This tank holds at least 4.5 litres of petrol in a drone's fuselage, and must stay tight when the drone lands at 3 g. Its bay, measured from the middle of the front bulkhead at floor level, is 288 mm long, 200 mm wide and 137 mm high to a cable duct, and the tank rests on 4 mm foam pads below and ahead. On the middle line, 100.5 mm up and facing aft, it takes an expanding stopper for a 24 mm bore, whose cap is 14 mm long and whose hoses need room behind it; a level probe, 8 mm across and 128 mm long, comes in from above through a grommet in a 12 mm hole, 38 mm to the right and 222 mm aft. 60 tanks a year are needed.

A seamless hollow box in a petrol-proof plastic is what I want, at a volume that won't carry a blow mould. Rotational moulding in HDPE does it with a cheap sheet or cast tool, and leaves no joint to leak.

The body is 178 × 246 × 131 mm with a 2 mm wall and holds about 5.2 litres. On its pads the top comes to 135 mm, 2 mm under the duct. Plain HDPE would not keep that gap: it soaks up petrol and grows by 2 to 3%, here 2.6 to 3.9 mm in height, and would press on the duct. So each tank is fluorinated inside once its two holes are bored and before it is first filled, which keeps nearly all the petrol out of the wall. The model's notes call for this treatment. In length, the front pad, body, neck and stopper cap use 272 mm of the 288, which leaves 16 mm for hoses.

Edges have an 18 mm radius, because powder bridges and thins in sharp corners, and because round corners take sloshing better.

The neck is 28 mm outside and 8 mm long, and is moulded closed. It is bored open to 24 mm afterwards, and so is the 12 mm hole for the probe, since both seals need a true edge.

There are no baffles, so fuel can surge in a part-full tank.

The model, in CadQuery:

```python
"""Fuel tank. The origin is the middle of its body, 127 mm aft of the front bulkhead and 69.5 mm above the floor; x runs to the left, y aft and z up.
TANK_FRAME_Y and the second figure of PROBE_AT are counted aft from the drone's nose.
HDPE, fluorinated inside after both holes are bored and before the first filling, or petrol swells it against the duct above."""

import cadquery as cq

THICK_PLY = 6
TANK_FRAME_Y = 534
TANK, TANK_R, TANK_WALL, TANK_NECK, TANK_PAD = (178, 246, 131), 18, 2, (28, 8, 31), (50, 20, 4)  # neck: across, long, above the middle
TANK_Y = TANK_FRAME_Y + THICK_PLY + TANK_PAD[2] + TANK[1] / 2
PROBE_AT = (-38, 762)
PROBE_HOLE = 12


def tank_body(wall=0):
    neck = (
        cq.Workplane("XZ", origin=(0, TANK[1] / 2 + TANK_NECK[1] - wall, TANK_NECK[2]))
        .circle(TANK_NECK[0] / 2 - wall)
        .extrude(20)
    )
    return (
        cq.Workplane("XY")
        .box(*[size - 2 * wall for size in TANK])
        .edges()
        .fillet(TANK_R - wall)
        .union(neck)
        .edges(cq.selectors.NearestToPointSelector((0, TANK[1] / 2 - wall, TANK_NECK[2])))
        .fillet(2 + wall)
    )


neck_hole = (
    cq.Workplane("XZ", origin=(0, TANK[1] / 2 + TANK_NECK[1], TANK_NECK[2]))
    .circle(24 / 2)
    .extrude(10)
)
probe_hole = (
    cq.Workplane("XY", origin=(PROBE_AT[0], PROBE_AT[1] - TANK_Y, TANK[2] / 2))
    .circle(PROBE_HOLE / 2)
    .extrude(-10)
)

tank = tank_body().cut(tank_body(TANK_WALL)).cut(neck_hole).cut(probe_hole)

result = tank
```
